- First gear of a servo's reduction, on the motor's shaft. One per servo, 20,000 a year.
- Shaft: 0.8 across, with a flat that leaves 0.65; the flat is 0.8 long and ends in a shoulder. The motor can't take a press force.
- Drives a steel wheel of 35 teeth, module 0.2, 20 degrees, profile shift -0.45, at a centre distance of 4.4. The wheel lies 0.15 to 0.75 above the shoulder.
- It turns in a room at least 3 mm across that ends 1.15 above the shoulder; the shaft may stand 0.3 further out than drawn.
- 3 mN m at stall, up to 33,000 rpm, reversing all the time. Greased.
- The shop's hobs start at module 0.3.

Centre distance and wheel leave nine teeth at module 0.2. That is finer than the shop can hob, so the pinion is metal injection moulded in 42CrMo4. Its hole is broached to size while the teeth centre it, and it is then hardened and ground to length.

Nine teeth would be undercut, so they have a profile shift of +0.45, the opposite of the wheel's, and the centre distance stays standard. The tips are 2.36 across, which leaves at least 0.32 to the room's wall.

The hole follows the shaft with its flat, 0.01 larger all round. The flat carries the torque and retaining compound fills the gap, so nothing is pressed onto the motor. Between hole and tooth root 0.3 mm of steel remains, for a tooth force of only 3 / 0.9 = 3.3 N. A length of 0.8 covers the wheel's whole face and leaves 0.35 above for a long shaft.

CAD program (FreeCAD, mm):

```python
"""Motor pinion. As moulded it has stock on top and in the hole."""

import math
import FreeCAD as App
import Part
from FreeCAD import Vector

MOTOR_SHAFT_D = 0.8
MOTOR_SHAFT_FLAT = 0.65
MODULE, PINION, SHIFT, DEDENDUM = 0.2, 9, 0.45, 1.4
PRESSURE_ANGLE, PINION_ADDENDUM, ROOT_FILLET = 20, 1.4, 0.4  # degrees, and modules
MOTOR_PINION_L, BOND_GAP = 0.8, 0.02  # driven by the shaft's flat and held by retaining compound


def polar(radius, angle):
    return Vector(radius * math.cos(math.radians(angle)), radius * math.sin(math.radians(angle)), 0)


def gear_outline(module, teeth, shift, tip_d, dedendum):
    """Involute spur gear with filleted roots, one tooth on +x."""
    pressure, step = math.radians(PRESSURE_ANGLE), 360 / teeth
    pitch, tip = module * teeth / 2, tip_d / 2
    base, root = pitch * math.cos(pressure), pitch - module * (dedendum - shift)
    foot = root + module * ROOT_FILLET
    start = max(base + 0.005, foot)
    thickness = module * (math.pi / 2 + 2 * shift * math.tan(pressure))

    def involute(r):
        angle = math.acos(base / r)
        return math.tan(angle) - angle

    def half(r):
        return math.degrees(thickness / (2 * pitch) + involute(pitch) - involute(r))

    sides = []
    for side in (-1, 1):
        points = [polar(r, side * half(r)) for r in (start + (tip - start) * (k / 6) ** 2 for k in range(7))]
        flank = Part.BSplineCurve()
        flank.interpolate(points)
        edges = [flank.toShape()]
        low = points[0]
        if start > foot:
            low = polar(foot, side * half(start))
            edges.append(Part.LineSegment(low, points[0]).toShape())
            tangent = (points[0] - low).normalize()
        else:
            tangent = Vector(flank.tangent(flank.FirstParameter)[0]).normalize()
        inward = Vector(-side * tangent.y, side * tangent.x, 0)
        radius = (foot ** 2 - root ** 2) / (2 * (root - inward.dot(low)))
        centre = low + inward * radius
        root_start = abs(math.degrees(math.atan2(centre.y, centre.x)))
        end = polar(root, side * root_start)
        middle = centre + ((low - centre) + (end - centre)).normalize() * radius
        edges.append(Part.Arc(low, middle, end).toShape())
        sides.append(edges)
    tip_arc = Part.Arc(polar(tip, -half(tip)), Vector(tip, 0, 0), polar(tip, half(tip))).toShape()
    root_arc = Part.Arc(*[polar(root, angle) for angle in (root_start, step / 2, step - root_start)]).toShape()

    # from root to root, anticlockwise
    tooth = sides[0][::-1] + [tip_arc] + sides[1] + [root_arc]
    return Part.Face(Part.Wire([edge.rotated(Vector(0, 0, 0), Vector(0, 0, 1), k * step)
                                for k in range(teeth) for edge in tooth]))


def flatted_hole(stock=0):
    """Takes the motor's shaft."""
    radius = (MOTOR_SHAFT_D + BOND_GAP) / 2 - stock
    flat = MOTOR_SHAFT_FLAT - (MOTOR_SHAFT_D - BOND_GAP) / 2 - stock
    y = math.sqrt(radius ** 2 - flat ** 2)
    top, bottom = Vector(flat, y, 0), Vector(flat, -y, 0)
    arc = Part.Arc(top, Vector(-radius, 0, 0), bottom).toShape()
    return Part.Face(Part.Wire([arc, Part.LineSegment(bottom, top).toShape()]))


stock = 0

pinion_tip_d = MODULE * (PINION + 2 * PINION_ADDENDUM)
outline, hole = gear_outline(MODULE, PINION, SHIFT, pinion_tip_d, DEDENDUM), flatted_hole(stock)
length = Vector(0, 0, MOTOR_PINION_L + stock)
pinion = outline.extrude(length).cut(hole.extrude(length))

result = pinion
Part.show(result)
```
